On top of a transfer car's mast, this piece reaches forward to the point that tows the overhead cable trolleys. It starts at a knee on an upright steel box post, 80 mm wide along the travel and 50 mm across, whose top is cut at 20° to square. From the knee's centre the far end lies 345 mm higher and 289.5 mm forward; there it carries a level plate, 120 × 60 mm, with the towing pin. Accelerating the cables and trolleys pulls up to 100 N along the travel, 361 mm above the knee. Twelve a year are made, for use indoors.

The two end points give a straight arm that leans 40° off upright and is 450 mm long on its centre line. Strength hardly matters: 100 N × 361 mm on an 80 × 50 × 4 mm box, about 20 cm³, is under 2 MPa.

The joint decides the section instead. With the post's own outline of 80 × 50 mm, a 20° cut on the arm meets the post's 20° cut edge to edge, and one weld runs all round with no gusset. The 4 mm wall welds easily.

The upper end is cut at 40°, so that it is level and the plate closes it flat. Sawing S235 tube with two mitres makes the whole piece. It has no holes, and the cut at the plate is about 104 mm long, which leaves the 120 mm plate a ledge for the weld.

The part in CadQuery (millimetres):

```python
"""Mast arm, laid along x about the middle of its length: the knee is at the -x end, y points forward and down, and z lies across the travel."""

import math
import cadquery as cq

MAST_W = 80  # along y
MAST_D = 50  # along z
MAST_R = 6
MAST_T = 4
MAST_KNEE_Z, MAST_TOP_Z, MAST_BEND = 2440, 2785, 40

length = (MAST_TOP_Z - MAST_KNEE_Z) / math.cos(math.radians(MAST_BEND))
start, end = MAST_BEND / 2, MAST_BEND  # mitres in degrees

blank = length + 2 * MAST_W
bore = (
    cq.Workplane("XY")
    .box(blank, MAST_W - 2 * MAST_T, MAST_D - 2 * MAST_T)
    .edges("|X")
    .fillet(MAST_R - MAST_T)
)
piece = cq.Workplane("XY").box(blank, MAST_W, MAST_D).edges("|X").fillet(MAST_R).cut(bore)

# side view between the two mitres, wider than the tube
start_run = MAST_W * math.tan(math.radians(start))
end_run = MAST_W * math.tan(math.radians(end))
mitred = (
    cq.Workplane("XY")
    .polyline([
        (-length / 2 - start_run, -MAST_W),
        (length / 2 - end_run, -MAST_W),
        (length / 2 + end_run, MAST_W),
        (-length / 2 + start_run, MAST_W),
    ])
    .close()
    .extrude(MAST_D, both=True)
)

result = piece.intersect(mitred)
```
